A pipette's piston is a polished steel rod only 1.01 mm thick. It needs a head by which a spring lifts it and a peg pushes it down. Zero is the face on which the spring's upper end bears.

- Rod: top end at -1 mm, with a groove 0.1 mm deep round -4 mm.
- Return spring: 7.1 mm inside, 8.4 mm outside, 3.5 to 7.6 N. It stands in a steel tube of 9 mm bore.
- Peg from above: 2 mm thick, its flat end at 0.3 mm, its shoulder at 1.7 mm. It turns when the volume is set; the rod should not have to.
- Below: a sliding gland, top face at -21.5 mm, from 1 to 1.88 mm radius. After exactly 13.5 mm of travel the head must start to push it, with about 5 N.

Seal friction on the rod is near 0.5 N. Sample vapour gets here, and the whole pump is autoclaved at 121 °C. We need 50,000 a year.

Vapour and 121 °C steam rule out most cheap plastics, so the head is PVDF. A rod this thin offers no room for a thread or pin, so the head is moulded straight on it. It covers the top 7 mm, and the groove locks it against pull.

The flange is 8.2 mm across, under which the spring bears. That leaves 0.4 mm to the tube all round. Below it a spigot starts at 6.9 mm diameter and centres the spring, then narrows to about 4 mm.

The lower end lies at -8 mm, which sets the 13.5 mm to the gland. It meets the gland's whole top ring, 8 mm², so 5 N is only 0.6 MPa.

On top, a recess 2.2 mm wide takes the peg, with its floor at 0.3 mm. The rim stops at 1.5 mm, 0.2 mm short of the peg's shoulder. Contact is therefore only near the axis, where a turning peg drags least.

The part in OpenSCAD (millimetres):

```openscad
// Piston head.

$fn = 96;

PISTON_D = 1.01;  // sweeps 2 % over the setting, which the air cushion's stretch takes
PITCH = 1.27;
TURNS = 9;
STROKE = (TURNS + 1) * PITCH;
HEAD_Z = 44.5;
GLAND_TOP = 23;
PISTON_L = 38;
BOOST_GAP = 0.8;  // the head meets the gland this far past the end of STROKE

// Rod with a lead-in at its lower end and a groove that anchors it in a moulding.
module pointed(d, point, end, groove) {
    r = d / 2;
    rotate_extrude()
        polygon([
            [0, point], [r - 0.15, point], [r, point + 0.5],
            [r, groove - 0.7], [r - 0.1, groove - 0.5],
            [r - 0.1, groove + 0.5], [r, groove + 0.7],
            [r, end], [0, end]
        ]);
}

low = GLAND_TOP + STROKE + BOOST_GAP - HEAD_Z;

difference() {
    rotate_extrude()
        polygon([
            [0, low], [2, low], [2.2, -1.4], [3.1, -1], [3.45, 0], [4.1, 0],
            [4.1, 1.2], [3.8, 1.5], [1.1, 1.5], [1.1, 0.3], [0, 0.3]
        ]);
    pointed(PISTON_D, -PISTON_L - 1, -1, groove = -4);
}
```
